Users watch an enclosed pipetting machine through a window in its left side. The pane covers that window and most of the side cover. 150 a year.

Datum: y back from the cabinet's front, z up from the bench.

- The pane lies in a recess of the side cover: y 12.5 to 729.5, z 73.5 to 936.5, corner radius 16.5, 6 mm deep. A 1 mm sealing tape lies on the recess's floor, and the outside must end flush.
- The window behind it: y 90 to 658, z 215 to 705.
- Four M4 screws with rubber washers go through the pane into the steel frame: y = 40 at z = 217 and 666; y = 176 and 566 at z = 921.
- Plugs need a free opening at y 140 to 325, z 78 to 158, corner radius 12.
- It must stop the UV-C light of the lamp inside.
- 15 to 30 °C; cleaned with detergent only.

Smoked acrylic sheet, 5 mm thick, suits this window. It can be seen through, yet ordinary acrylic absorbs UV-C. With the 1 mm tape it fills the 6 mm recess and ends flush. The pane weighs about 3.6 kg; glass of that size would weigh 7.5 kg. Acrylic can craze in alcohol, but here only detergent is used.

The outline is 714 x 860 mm with 15 mm corners, which leaves 1.5 mm all round in the recess.

Acrylic grows more than the steel frame. Between the two screws farthest apart, 879 mm, the difference over 15 K is 879 x 58e-6 x 15 = 0.8 mm. The screw holes are therefore 6 mm, with 1 mm of play round each M4 screw, and the rubber washers let the pane slide.

The plug opening is a notch, open at the bottom edge. A closed hole would leave a strip only 3 mm high under it, which would soon break.

The pane is flat, so laser cutting makes the outline, notch and holes in one step.

The part in FreeCAD (millimetres):

```python
"""Left pane."""

import FreeCAD as App
import Part
from FreeCAD import Vector


def pair(half, middle=0):
    return [middle - half, middle + half]


PANE_T = 5
SIDE_PANE_Y = (14, 728)
SIDE_PANE_Z = (75, 935)
SIDE_PANE_R = 15
PORT_Y = (140, 325)
PORT_Z = (78, 158)
PORT_R = 12
PANE_SCREW_Z = (217, 666)
PANE_SCREWS = [(40, z) for z in PANE_SCREW_Z] + [(y, 921) for y in pair(195, sum(SIDE_PANE_Y) / 2)]


def patch(ys, zs, radius):
    """Plate from x = -PANE_T to 0 with rounded corners."""
    plate = Part.makeBox(PANE_T, ys[1] - ys[0], zs[1] - zs[0], Vector(-PANE_T, ys[0], zs[0]))
    corners = [e for e in plate.Edges if e.BoundBox.XLength > PANE_T / 2]
    return plate.makeFillet(radius, corners)


pane = patch(SIDE_PANE_Y, SIDE_PANE_Z, SIDE_PANE_R)
port = patch(PORT_Y, (0, PORT_Z[1]), PORT_R)
holes = [Part.makeCylinder(6 / 2, PANE_T, Vector(-PANE_T, y, z), Vector(1, 0, 0)) for y, z in PANE_SCREWS]

result = pane.cut([port] + holes)
Part.show(result)
```
